Air in a robot vacuum cleaner passes from a removable dust bin into the fan, and the joint between them has to seal each time the owner puts the bin back, perhaps once a day for years. The two faces are parallel, lean 3° from upright and stand 2.8 mm apart when the bin is seated: the bin has a flat wall with a 28 mm hole, and on the same axis the fan has a spigot 38.4 mm across with a 26.3 mm bore, whose end consists of two rings with an open groove between diameters of 30.6 and 35.4 mm. The bin slides down past the spigot and closes the gap only by its lean, sizes vary by a few tenths, and 100,000 seals are needed a year.

The gap varies by a few tenths and the bin is light, so the seal has to be soft and thick. I use self-adhesive foam, 4 mm thick. At 2.8 mm it is squeezed by 1.2 / 4 = 30%, which still leaves contact if the gap opens by half a millimetre.

Even so, the bin's weight alone won't seat it. Soft foam presses with about 3 kPa at this squeeze, so the ring's 518 mm² push with 1.6 N, and the bin's front has to bear the same. At a friction of 0.5 the two sides hold the bin back with 1.6 N, while it weighs only about 90 g, or 0.9 N. The missing 0.7 N comes from the hand that shuts the robot's lid. I ask the lid's designer to keep its underside 0.8 mm above the handle's lugs on the seated bin: a bin that stands higher holds the lid open until it is pressed down. The last 0.8 mm can widen the gap by only 0.8 × tan 3° = 0.04 mm. A lid that is merely let fall may stay ajar, so the manual must say to press it shut.

It is a plain ring. The 28 mm bore matches the bin's hole and stays clear of the fan's 26.3 mm bore, so no foam hangs into the air. The 38 mm outside stays just within the spigot. The ring is 5 mm wide, enough to bridge the groove and stick to both of the spigot's rings.

I glue it to the fan, where it stays out of the sink when the bin is washed. Since the faces lean, the bin rubs on it only over the last part of its travel. A steel-rule die cuts it from sheet, which needs almost no tooling.

The model, in FreeCAD:

```python
"""Fan gasket."""

import FreeCAD as App
import Part
from FreeCAD import Vector

GASKET_T = 4
EYE_D = 26


def washer(bore, d, t):
    return Part.makeCylinder(d / 2, t).cut(Part.makeCylinder(bore / 2, t))


def make_fan_gasket():
    return washer(EYE_D + 2, EYE_D + 12, GASKET_T)


result = make_fan_gasket()
Part.show(result)
```
